- Closes the back of a lathe chuck against chips and keeps its scroll ring from dropping back into the pinions. In use the gears push the scroll away, so the load is light.
- Datum: chuck axis; z from the mounting face.
- It seats on the end of a hub at z 13: outside 49.97, bore 30, three M5 threads on a 41 circle, 11 deep, midway between the pinions.
- The cavity round it is 93 across. The back plate's spigot may reach z 4.
- Scroll: 13.05 thick between its thrust faces, in front of it a floor at z 42.6. Its rear land is 50 to 57 in diameter. End float 0.1.
- Three pinions, 120° apart, at z 21: 9.96 pilots cross from the hub to radius 29.5. Beyond that their teeth reach down to z 9.1.
- 25 mm bar passes through. Removable with a hexagon key.
- 5,000 a year.

One casting does both jobs, a plate to close the cavity and a ring to stop the scroll. The load is light and the shape is a disc with a tall collar, so I sand-cast it in iron and turn both sides.

The ring's top must lie at 42.6 − 13.05 − 0.1 = 29.45, which is 16.45 above the seat on the hub. The ring is 50.4 inside, clear of the hub, and 56 outside, within the scroll's land and 1.5 short of the pinions' teeth. Three pockets, 12 wide and open at the top, let the pilots cross it.

The plate lies between z 4.2 and 8.5: 0.2 clear of the spigot and 0.6 clear of the teeth. At 92.8 across it nearly fills the cavity. Over the hub it is 8.8 thick, enough to sink the M5 heads 5.3 deep and leave 3.5 under them. A 12 mm screw then has 8.5 mm in the hub.

The part in build123d (millimetres):

```python
"""Cover."""

from math import cos, radians, sin
from build123d import *

BORE_D = 30
EDGE = 0.5
HUB_END = 13
FLOAT = 0.1
JAW_ANGLES = (150, 270, 390)  # the screws lie at these angles, midway between the pinions
PINION_ANGLES = (90, 210, 330)
SCROLL_BACK = 29.5
COVER_D, COVER_BACK, COVER_TOP, RING_D, RING_BORE = 92.8, 4.2, 8.5, 56, 50.4
RING_TOP, RING_FILLET, POCKET_W, POCKET_FLOOR = SCROLL_BACK - FLOAT / 2, 2, 12, 15.5
SCREW_PCD = 41
SCREW_HOLE_D, SCREW_SINK_D, SCREW_SINK_H = 5.5, 9, 5.3
UP = (Align.CENTER, Align.CENTER, Align.MIN)


def polar(r, angle):
    return r * cos(radians(angle)), r * sin(radians(angle))


def corners(sketch, *points):
    return [sketch.vertices().sort_by_distance((*p, 0))[0] for p in points]


SCREW_PLACES = [polar(SCREW_PCD / 2, a) for a in JAW_ANGLES]

bore, seat, ring, rim = BORE_D / 2, RING_BORE / 2, RING_D / 2, COVER_D / 2
with BuildPart() as cover:
    with BuildSketch(Plane.XZ) as section:
        Polygon((bore, COVER_BACK), (rim, COVER_BACK), (rim, COVER_TOP), (ring, COVER_TOP), (ring, RING_TOP),
                (seat, RING_TOP), (seat, HUB_END), (bore, HUB_END), align=None)
        chamfer(corners(section, (bore, COVER_BACK), (rim, COVER_BACK), (seat, RING_TOP)), EDGE)
        fillet(corners(section, (ring, COVER_TOP)), RING_FILLET)
    revolve(axis=Axis.Z)
    with Locations((0, 0, POCKET_FLOOR)), PolarLocations(ring, len(PINION_ANGLES), PINION_ANGLES[0]):
        Box(ring, POCKET_W, RING_TOP, align=UP, mode=Mode.SUBTRACT)  # pockets that clear the pinions' pilots
    with Locations([Pos(x, y, COVER_BACK) * Rot(180, 0, 0) for x, y in SCREW_PLACES]):
        CounterBoreHole(SCREW_HOLE_D / 2, SCREW_SINK_D / 2, SCREW_SINK_H, HUB_END - COVER_BACK)

result = cover.part
```
